The visible shell of a leg-worn motion sensor must bear a 150 N press on its top and shut out sweat; 2,000 a year are needed, at most 260 × 75 mm in plan. In mm, with z outward from the skin, it laps a tray whose 1.3 wide tongue ends at z 8.7, its middle 2.2 inside the shell's outline, and squeezes a 1.5 sponge cord there to 1; screw seats end at z 7.6 at (−25.6,−100.1), (14.8,−71.1), (8,102.8), (−20.5,−65.9), (−26.3,8.6) and (22.6,2.8), for 2 × 6 screws with heads at z 5.9; the first four seats have slots of 2.3 × 2.9, long along y, and the last two round holes. Beside the tongue the tray also carries ten screw stubs, 4.4 across and up to z 9.6, and a hood over each strap's inner end, up to z 10. Straps 38 wide leave at (−32.5,−29.6), (−22,59.8), (30.2,−32) and (30.5,50), heading 185°, 165°, 0°, 0°, up to z 7.6; a 36 × 3.6 lens sits at (8.8,65.4), turned −3°, over a 43 × 10.5 foam mask with its face at z 17.6, and a 1 mm coloured strip surrounds the lens. Leads reach z 22.

A painted shell that takes knocks suits PC-ABS, injection moulded with a 2 mm wall and 2° of draft. The mould is fed near the middle, in the strip's bed, where the strip hides the scar. The bed keeps the full wall there so the melt can flow.

The cord lies in a groove 1.4 mm wide and 0.9 mm deep. A solid inner wall would sink the painted skin, so a row of 1.1 mm ribs forms that side. Bosses 4.2 mm across stand on the screw seats and are cored to within 1.4 mm of the skin, for the same reason. Pressed by the whole 150 N, one boss sees about 13 MPa in its 11.6 mm² section, and 18 MPa where it stands on a slotted seat. The roof is stressed more. Taken as a flat 2 mm plate, 52 mm between the creases and pressed by a palm over a circle of 20 mm radius, it sees 3 × 150 / (2π × 2²) × (1.38 × ln(2 × 52 / (π × 20)) + 1), or about 30 MPa. PC-ABS yields at about 50 MPa, so it holds, and its curve helps.

Notches about 39 mm wide let the straps out and open downward, so the tool needs no side pieces. A frame round the lens slot meets the foam mask and keeps the light in.

CAD program (FreeCAD, mm):

```python
"""Cover."""

import math
import FreeCAD as App
import Part
from FreeCAD import Vector

WALL = 2
DRAFT = 2
CORE_DRAFT = 1  # bosses, ribs and holes
EDGE_R = 0.8  # on the creases
RIM = [(30.5, 50), (30.4, 20), (30.3, -10), (30.1, -35), (28.7, -55), (24.6, -70), (16, -83), (3, -97.4),
       (-11, -110.8), (-21, -114.9), (-30, -111.8), (-35.8, -104), (-37.1, -94), (-33.5, -83.5), (-28.2, -72.5), (-26.7, -63),
       (-28.7, -50), (-32.2, -33), (-34.8, -13), (-33, 10), (-28.2, 36), (-22.5, 58), (-17.2, 77), (-12.8, 90),
       (-6.2, 100), (5, 108.6), (15, 115.5), (21.5, 117.7), (27.3, 114.6), (30.2, 107), (30.5, 95), (30.5, 75)]
LOBE_FROM, LOBE_TO = -60, -95  # between these y the rim begins to roll inward
LOBE_ROLL, LOBE_RISE = 8.5, 21.5  # by so much over such a height
CROWN = [(-122, -43, 0.4, 9.4), (-102, -38.5, -0.6, 11.4), (-84, -33.5, -1.1, 13.2), (-66, -28.5, -2.1, 14.8), (-46, -29.8, -2.6, 16), (-24, -34, -2.6, 16.6),
         (0, -34.4, -2.4, 16.7), (25, -31, -0.6, 16.2), (50, -25.5, 3.9, 15), (75, -19, 6.9, 13.1), (100, -14, 5.9, 10), (124, -11, 1.9, 5.8)]
CROWN_ROLL = [(-2, 0), (7, 0.98), (26, 1.17), (80, 0.87)]  # control points of its section: from the left edge, share of the rise
CHAMFER = [((-38, -30, 0), (-35, -30, 8.4)), ((-35.6, -10, 0), (-31.3, -10, 8.4)), ((-32.9, 12, 0), (-26.8, 11, 8.7)),
           ((-28.2, 36, 0), (-19.8, 34, 10.9)), ((-22.5, 58, 0), (-14, 56, 11.5)), ((-17.2, 77, 0), (-10.2, 75, 10.9)),
           ((-12.8, 90, 0), (-7, 86, 10.2)), ((-6.2, 100, 0), (-1.3, 93, 10)), ((5, 108.6, 0), (6.8, 97.8, 9.9)),
           ((15, 115.5, 0), (14, 101.4, 9.6)), ((21.5, 117.7, 0), (18.6, 102.6, 9.5)), ((27.3, 114.6, 0), (22.5, 100.8, 9.8)),
           ((30.2, 107, 0), (24, 96, 10.6)), ((30.5, 92, 0), (23.8, 85, 12.1)), ((30.5, 65, 0), (22.9, 63, 14.1)),
           ((30.4, 30, 0), (21.4, 30, 15.8)), ((30.3, -5, 0), (20.3, -5, 16.3)), ((30.1, -35, 0), (18.8, -28, 16.3)),
           ((28.7, -55, 0.2), (15, -44, 16.1)), ((24.6, -70, 0.6), (9, -54.5, 15.5)), ((16, -83, 0.9), (0, -63, 14.4)),
           ((3, -97.4, 1.2), (-12, -72.6, 12)), ((-8, -108, 1.6), (-23.6, -81.9, 8.8)), ((-18, -118, 2), (-32.5, -91.5, 6.2)),
           ((-29, -129, 2.4), (-43, -103, 3.9))]
GLUE = 0.05  # bond line
FIT = 0.2  # a side, round inlay and window
INLAY = [(0.1, 19.4), (12.5, 12.4), (17, 97.6), (3.7, 90.6)]  # corners
INLAY_R = (5, 2.5, 3, 5)
INLAY_T, INLAY_PROUD = 1, 0.3
WINDOW_AT, WINDOW_TURN = (8.8, 65.4), -3
WINDOW_L, WINDOW_W = 36, 3.6
RECESS = INLAY_T - INLAY_PROUD + GLUE  # depth of the inlay's bed
GATE_AT, GATE_FIELD = (7, 23), 24  # the cover is gated under the inlay, whose bed has the full wall over this length
GATE_WELL_D, GATE_Z = 5.5, 24.9  # a flat well in the bed, down to which the sprue is cut back
PAD_T = 2  # foam pad that lies on the leg
LIP_H = 0.6
LIP_Z = PAD_T - LIP_H
RIM_Z = LIP_Z + 0.4  # lower edge of the cover
PLATE_T = 2.2  # back plate, between the pad and the base, which is the tray
BASE_Z = PAD_T + PLATE_T
PLAY = 0.25  # a side, round base, plate and pad
END_PLAY = 0.3  # and this much more at each tip, for the scatter and the unlike shrinkage of the long mouldings
RIM_W = 1.3  # the cover's rim, where it laps base and back plate
TONGUE_W, TONGUE_H = 1.3, 4.5
TONGUE_Z = BASE_Z + TONGUE_H
CORD_FITTED = 1
CORD_IN = RIM_W + PLAY + TONGUE_W / 2  # the groove lies over the middle of the tongue all round, at the tips too
GROOVE_W, GROOVE_DEEP = 1.4, 0.9  # it grips the cord past its middle
LEDGE_Z = TONGUE_Z + CORD_FITTED  # floor of the groove; also the top of the upright rim
LEDGE_RISE = LEDGE_Z - RIM_Z
GROOVE_Z = LEDGE_Z - GROOVE_DEEP
LEDGE_IN = CORD_IN + 0.55  # the floor ends here, which keeps the section behind the painted skin under 1.5 walls
GRIPS, GRIP_L, GRIP_CLEAR = 100, 0.9, 2.6  # the groove's inner side is a close row of ribs, since a solid one would sink the skin; none stands by a stub
COVER_RIB = 0.55 * WALL
UNDER_ROOF, OVER_ROOF = LEDGE_Z + 5, LEDGE_Z + 19
WELLS = [(-25.6, -100.1), (14.8, -71.1), (8, 102.8), (-20.5, -65.9), (-26.3, 8.6), (22.6, 2.8)]
HOUSING_SCREW_D = 2
HEAD_H = 1.6
SEAT_Z = BASE_Z + HEAD_H + 0.1
O_RING_CORD = 0.8
GLAND_Z = SEAT_Z + 0.75 * O_RING_CORD
BOSS_Z = GLAND_Z + 1.1  # where the cover's bosses stand on the seats
COVER_BOSS_D, PIN_DRAFT = 2.1 * HOUSING_SCREW_D, 0.6
BOSS_FLOOR = 0.7 * WALL  # each boss is cored up to this, along the slope of the skin
TIED_WELLS = WELLS[2:5]  # these bosses stand so near the cover's wall that a rib joins them to it
PLATE_SCREWS = [(-26.8, -106.9), (-21.9, -58.8), (20.9, -60.9), (-29.1, 0.2), (23.4, -4.3),
                (-25.3, 26.8), (23.7, 17.5), (-9.3, 85.4), (25.4, 80.6), (20.6, 111.7)]
PILOT = 0.8  # share of a thread-forming screw's diameter
STUB_D = 4.4  # on the base, for the plate screws' thread
BOARD_T = 1
RIB_T = 1.2
LED_Z = LEDGE_Z + 5.4
MASK_FITTED = 1.5
MASK_L, MASK_W = 43, 10.5
WEB_W = 38
WEB_T = 1
LAYER = WEB_T + 0.04  # from one layer to the next
SLOT_W = WEB_W + 1
THREAD_PROUD = 0.15
LOW = THREAD_PROUD + WEB_T / 2  # a layer that lies on its stitches
TAIL_Z = BASE_Z + LOW  # both ends of a tab are folded under it and sewn
TAB_Z = TAIL_Z + LAYER
OVER_Z = TAB_Z + LAYER  # the first two straps leave in three layers, the others in two
CHANNEL_Z = [z + LOW + 0.1 for z in (OVER_Z, OVER_Z, TAB_Z, TAB_Z)]  # roof of each tab's way out
RING_TABS = [(-32.5, -29.6, 185), (-22, 59.8, 165)]  # x, y on the rim, direction: calf, shin
SOCKET_TABS = [(30.2, -32, 0), (30.5, 50, 0)]


def slope(degrees):
    return math.tan(math.radians(degrees))


def ease(share):
    share = min(max(share, 0), 1)
    return share ** 2 * (3 - 2 * share)


def spot(x, y, turn=0, z=0):
    return App.Placement(Vector(x, y, z), App.Rotation(Vector(0, 0, 1), turn))


WINDOW = spot(*WINDOW_AT, WINDOW_TURN)
TABS = [spot(*tab) for tab in RING_TABS + SOCKET_TABS]


def spline(spots, **options):
    curve = Part.BSplineCurve()
    curve.interpolate(Points=spots, **options)
    return curve


def param(edge, share):
    """The edge's parameter at a share of its length."""
    return edge.getParameterByLength(edge.Length * share)


def outline(inset, z, rise=0.0, short=0.0):
    """The rim's outline at height z, moved in by inset and by short more at each tip; at the lobe it rolls in further, for that rise above the rim."""
    line = spline([Vector(x, y, 0) for x, y in RIM], PeriodicFlag=True).toShape()
    count, spots = 104, []
    tip = max(y for _, y in RIM)
    for k in range(count):
        u = param(line, k / count)
        p = line.valueAt(u)
        roll = LOBE_ROLL * ease((p.y - LOBE_FROM) / (LOBE_TO - LOBE_FROM)) * ease(rise / LOBE_RISE) ** 2
        inward = line.tangentAt(u).cross(Vector(0, 0, 1))
        spots.append(Vector(p.x, p.y * (1 - short / tip), z) + inward * (inset + slope(DRAFT) * rise + roll))
    curve = spline(spots, PeriodicFlag=True, Parameters=[float(k) for k in range(count + 1)])
    return Part.Wire([curve.toShape()])


def slab(inset, z0, z1, short=0.0):
    """A layer of the outline at the ledge, inset at z0 and drafted toward z1; its side is in eight lengths."""
    rounds = []
    for z in (z0, z1):
        edge = outline(inset + abs(z - z0) * slope(DRAFT), z, LEDGE_RISE, short).Edges[0]
        ends = [edge.FirstParameter] + [param(edge, k / 8) for k in range(1, 8)] + [edge.LastParameter]
        curve = edge.Curve
        rounds.append(Part.Wire([curve.toShape(a, b) for a, b in zip(ends, ends[1:])]))
    return Part.makeLoft(rounds, True, True)


def crown(depth=0.0):
    """The top surface, or one that lies depth under it."""
    sections = []
    for y, x, low, high in CROWN:
        section = Part.BezierCurve()
        section.setPoles([Vector(x + a, y, LEDGE_Z + low + (high - low) * share) for a, share in CROWN_ROLL])
        sections.append(Part.Wire([section.toShape()]))
    top = Part.makeLoft(sections, False, False, False, 8).Faces[0]
    if not depth:
        return top
    u0, u1, v0, v1 = top.ParameterRange
    rows = []
    for j in range(25):
        row = []
        for i in range(11):
            u, v = u0 + (u1 - u0) * i / 10, v0 + (v1 - v0) * j / 24
            normal = top.normalAt(u, v)
            row.append(top.valueAt(u, v) - normal * math.copysign(depth, normal.z))
        rows.append(row)
    surface = Part.BSplineSurface()
    surface.approximate(Points=rows, DegMin=1, DegMax=3, Continuity=2, Tolerance=0.01, ParamType="ChordLength")
    return surface.toShape()


def under_crown(depth=0.0):
    return crown(depth).extrude(Vector(0, 0, -40))


def over_chamfer(depth=0.0):
    """All that lies above the chamfer and the facet, or above a surface depth under them."""
    pairs = [[Vector(x, y, LEDGE_Z + z) for x, y, z in pair] for pair in CHAMFER]
    steps = [0.0]
    for (a, b), (c, d) in zip(pairs, pairs[1:]):
        steps.append(steps[-1] + (a + b - c - d).Length / 2)
    rails = []
    for side, past in ((0, -0.4), (1, 0.1)):
        rail, spots = spline([pair[side] for pair in pairs], Parameters=steps).toShape(), []
        for pair, step in zip(pairs, steps):
            across = pair[1] - pair[0]
            normal = across.cross(rail.tangentAt(step)).normalize()
            spots.append(pair[side] + across * past - normal * math.copysign(depth, normal.z))
        rails.append(spline(spots, Parameters=steps))
    surface = Part.BSplineSurface()
    surface.buildFromPolesMultsKnots([rail.getPoles() for rail in rails], [2, 2], rails[0].getMultiplicities(),
                                     [0.0, 1.0], rails[0].getKnots(), False, False, 1, rails[0].Degree)
    return surface.toShape().extrude(Vector(0, 0, 40))


def hull(depth=0.0):
    """The cover's outer body, or the room that a wall of that depth leaves in it."""
    body = Part.makeLoft([outline(depth, RIM_Z + rise, rise) for rise in (0, 4, 8, 14, 26)], True, False, False, 8)
    return body.common(under_crown(depth)).cut(over_chamfer(depth))


def creases(part):
    """The edges of a part that are the skin's creases."""
    middle = lambda edge: edge.valueAt(param(edge, 0.5))
    middles = [middle(edge) for edge in hull().Edges if min(v.Z for v in edge.Vertexes) > BASE_Z]
    return [edge for edge in part.Edges
            if isinstance(edge.Curve, Part.BSplineCurve) and any((middle(edge) - m).Length < 0.01 for m in middles)]


def post(x, y, z0, z1, d, draft=CORE_DRAFT):
    """A round boss or core pin, d across at z0 and drafted up to z1; a negative draft widens it."""
    return Part.makeCone(d / 2, d / 2 - (z1 - z0) * slope(draft), z1 - z0, Vector(x, y, z0))


def oval(place, length, width, z0, z1, draft=CORE_DRAFT):
    """A round-ended prism along the place's y, drafted from z0 toward z1."""
    wires, s = [], (length - width) / 2
    for z in (z0, z1):
        r = width / 2 - (z - z0) * slope(draft)
        a, b, c, d = Vector(r, -s, z), Vector(r, s, z), Vector(-r, s, z), Vector(-r, -s, z)
        wires.append(Part.Wire([Part.LineSegment(a, b).toShape(), Part.Arc(b, Vector(0, s + r, z), c).toShape(),
                                Part.LineSegment(c, d).toShape(), Part.Arc(d, Vector(0, -s - r, z), a).toShape()]))
    return Part.makeLoft(wires, True, True).transformed(place.toMatrix())


def block(place, length, width, z0, z1, draft=CORE_DRAFT):
    """A square prism, length along the place's x, drafted from z0 up to z1."""
    wires = []
    for z in (z0, z1):
        x, y = length / 2 - (z - z0) * slope(draft), width / 2 - (z - z0) * slope(draft)
        wires.append(Part.makePolygon([Vector(-x, -y, z), Vector(x, -y, z), Vector(x, y, z), Vector(-x, y, z), Vector(-x, -y, z)]))
    return Part.makeLoft(wires, True, True).transformed(place.toMatrix())


def inlay_outline(grow, z):
    """The inlay's rounded outline at height z, grown by so much a side."""
    corners = [Vector(x, y, z) for x, y in INLAY]
    arcs = []
    for k, radius in enumerate(INLAY_R):
        corner = corners[k]
        back = (corners[k - 1] - corner).normalize()
        onward = (corners[(k + 1) % len(corners)] - corner).normalize()
        half = back.getAngle(onward) / 2
        centre = corner + (back + onward).normalize() * (radius / math.sin(half))
        reach = radius / math.tan(half)
        arcs.append([centre + (p - centre).normalize() * (radius + grow)
                     for p in (corner + back * reach, corner, corner + onward * reach)])
    edges = []
    for k, arc in enumerate(arcs):
        edges.append(Part.Arc(*arc).toShape())
        edges.append(Part.LineSegment(arc[2], arcs[(k + 1) % len(arcs)][0]).toShape())
    return Part.Wire(edges)


def inlay_prism(grow):
    """The inlay's outline as a prism through the crown, wider toward the top."""
    more = 7 * slope(DRAFT)
    return Part.makeLoft([inlay_outline(grow - more, UNDER_ROOF), inlay_outline(grow + more, OVER_ROOF)], True, True)


def window_prism(grow):
    """The window's outline as a prism through the crown, narrower toward the top."""
    more = 2 * (grow + 7 * slope(CORE_DRAFT))
    return oval(WINDOW, WINDOW_L + more, WINDOW_W + more, UNDER_ROOF, OVER_ROOF)


def cover_outside():
    """The skin, with the inlay's recess and the gate's well."""
    recess = inlay_prism(FIT).cut(under_crown(RECESS))
    return hull().cut(recess).cut(post(*GATE_AT, GATE_Z, OVER_ROOF, GATE_WELL_D, -DRAFT))


def cover_openings():
    """Four notches in the rim, where the tabs leave, and the window's slot."""
    notches = [block(tab, 16, SLOT_W + 0.6, RIM_Z - 1, z, 3) for tab, z in zip(TABS, CHANNEL_Z)]
    return [*notches, window_prism(FIT)]


def grip(length):
    """A rib that hangs from the roof beside the cord; the cord's middle is x = 0, and the rim lies toward +x"""
    side, lean = -GROOVE_W / 2, slope(DRAFT)
    profile = [(0, OVER_ROOF), (side - length - (OVER_ROOF - GROOVE_Z) * lean, OVER_ROOF), (side - length, GROOVE_Z),
               (side - GROOVE_DEEP * lean, GROOVE_Z), (side, LEDGE_Z), (0, LEDGE_Z), (0, OVER_ROOF)]
    rib = Part.Face(Part.makePolygon([Vector(x, -WALL, z) for x, z in profile])).extrude(Vector(0, 2 * WALL, 0))
    return rib.common(block(App.Placement(), 20, COVER_RIB, GROOVE_Z, OVER_ROOF, -PIN_DRAFT))


def grips():
    """Those ribs all round the groove, but for where a screw stub of the tray or its hood over the first strap comes near; three longer ones tie bosses to the wall."""
    line = outline(CORD_IN, 0, LEDGE_RISE, END_PLAY).Edges[0]
    curve = line.Curve

    def across(p):
        tangent = line.tangentAt(curve.parameter(p))
        return spot(p.x, p.y, math.degrees(math.atan2(tangent.x, -tangent.y))).toMatrix()

    def distance(at):
        return line.distToShape(Part.Vertex(at[0], at[1], 0))

    nearest = lambda spots: [distance(at)[1][0][0] for at in spots]
    stubs = [at for at in PLATE_SCREWS if distance(at)[0] < STUB_D - GRIP_L]
    hood = TABS[0].multVec(Vector(0, SLOT_W / 2, 0))
    taken = nearest(stubs + [(hood.x, hood.y)] + TIED_WELLS)
    spaced = [line.valueAt(param(line, k / GRIPS)) for k in range(GRIPS)]
    free = [p for p in spaced if min((p - other).Length for other in taken) > GRIP_CLEAR]
    short, tie = grip(GRIP_L), grip(COVER_BOSS_D / 2)
    return [short.transformed(across(p)) for p in free] + [tie.transformed(across(p)) for p in nearest(TIED_WELLS)]


def cover_room():
    """The hollow of the cover: the rim's rebate, the cord's groove and the room, less the bosses, the light frame and the gate's field that stand in it"""
    frame_z = LED_Z + BOARD_T + MASK_FITTED
    frame = oval(WINDOW, MASK_L, MASK_W, frame_z, OVER_ROOF, -CORE_DRAFT)
    frame = frame.cut(oval(WINDOW, MASK_L - 2 * RIB_T, MASK_W - 2 * RIB_T, frame_z, OVER_ROOF))

    field = inlay_prism(RECESS)
    field = field.common(block(spot(*GATE_AT), GATE_FIELD, GATE_FIELD, LEDGE_Z, OVER_ROOF, -DRAFT))
    field = field.cut(under_crown(WALL + RECESS))

    floor = hull(BOSS_FLOOR)
    pins = [post(x, y, BOSS_Z, OVER_ROOF, PILOT * HOUSING_SCREW_D + 0.1, PIN_DRAFT).common(floor) for x, y in WELLS]

    room = hull(WALL).cut([frame, field])
    room = room.common(slab(LEDGE_IN, TONGUE_Z, OVER_ROOF, END_PLAY))
    room = room.fuse(Part.makeLoft([outline(RIM_W, z, z - RIM_Z) for z in (RIM_Z - 1, BASE_Z, GROOVE_Z)], True, True))
    room = room.fuse(slab(CORD_IN - GROOVE_W / 2, TONGUE_Z, LEDGE_Z, END_PLAY))
    room = room.cut(grips())
    room = room.cut([post(x, y, BOSS_Z, OVER_ROOF, COVER_BOSS_D, -PIN_DRAFT) for x, y in WELLS])
    return room.fuse(pins).removeSplitter()


cover = cover_outside().cut(cover_room()).cut(cover_openings()).Solids[0]
cover = cover.makeFillet(EDGE_R, creases(cover))

result = cover
Part.show(result)
```
